Each iron plate in a weight stack slides on two upright steel rods. This part lines one rod hole, so that the plate runs quietly and doesn't scrape.

Datum: the floor of the recess in the plate's top, 3 mm below the top face.

- The rod is 19.05 mm in diameter.
- The plate's hole is 25 mm in diameter and runs from the datum to 16.5 mm below it.
- It opens into a second recess, 5 mm deep, in the plate's underside. Both recesses are 36 mm wide, with a 2.2 mm fillet round the floor.
- Nothing may stand out of either face, because the plates rest on each other.
- It is pushed in from above by hand and must stay in when the stack lands hard.
- It only guides; the plate's weight isn't carried here.
- There are 60 in each machine, so 72,000 a year.

With 72,000 a year to fit, the bush has to snap in with no screw or glue. PA6 slides well on a dry steel rod, and it is injection moulded, with two slides to form the seat between flange and barbs.

A flange, 31 mm in diameter and 2 mm thick, rests on the upper recess's floor, 1 mm below the plate's face. The body is 24.8 mm in diameter for the 25 mm hole. Two crossing slots split it into four fingers that bend inward on the way through.

Each finger has a barb that hooks 0.6 mm under the hole's lower edge. The barbs catch 17.1 mm below the flange, 0.6 mm more than the hole's length, so casting variation doesn't stop them. The tips end 1.4 mm inside the plate's underside.

The bore is 19.5 mm, which leaves the rod 0.45 mm. With the rod centred, the fingers can close by only about 0.4 mm at the barbs, less than their 0.6 mm hook, so they stay caught.

The part in FreeCAD (millimetres):

```python
"""Guide bush. Slit into four fingers, whose barbs snap under the plate; the rod then keeps them spread."""

import FreeCAD as App
import Part
from FreeCAD import Vector

WEIGHT_T = 24.5
WEIGHT_EDGE = 3
GUIDE_D, GUIDE_BORE, GUIDE_FLANGE_D, GUIDE_FLANGE, GUIDE_BARB, BARB_ROOM = 25, 19.5, 31, 2, (0.6, 3), 5
GUIDE_SEAT, GUIDE_CATCH = GUIDE_D - 0.2, WEIGHT_T - WEIGHT_EDGE - BARB_ROOM + 0.6


def face_xz(points, y=0):
    wire = Part.makePolygon([Vector(x, y, z) for x, z in points + points[:1]])
    return Part.Face(wire)


bore, seat, barb, tip = GUIDE_BORE / 2, GUIDE_SEAT / 2, GUIDE_D / 2 + GUIDE_BARB[0], -GUIDE_CATCH - GUIDE_BARB[1]
profile = face_xz(
    [(bore + 0.2, tip), (seat - 0.4, tip), (barb, -GUIDE_CATCH - 0.6), (barb, -GUIDE_CATCH), (seat, -GUIDE_CATCH), (seat, 0),
     (GUIDE_FLANGE_D / 2, 0), (GUIDE_FLANGE_D / 2, GUIDE_FLANGE), (bore, GUIDE_FLANGE)]
)
bush = profile.revolve(Vector(0, 0, 0), Vector(0, 0, 1), 360)

slit = face_xz([(-1.2, tip), (1.2, tip), (1, -4), (-1, -4)], -GUIDE_D).extrude(Vector(0, 2 * GUIDE_D, 0))
for angle in (0, 90):
    bush = bush.cut(slit.rotated(Vector(0, 0, 0), Vector(0, 0, 1), angle))

result = bush.removeSplitter()
Part.show(result)
```
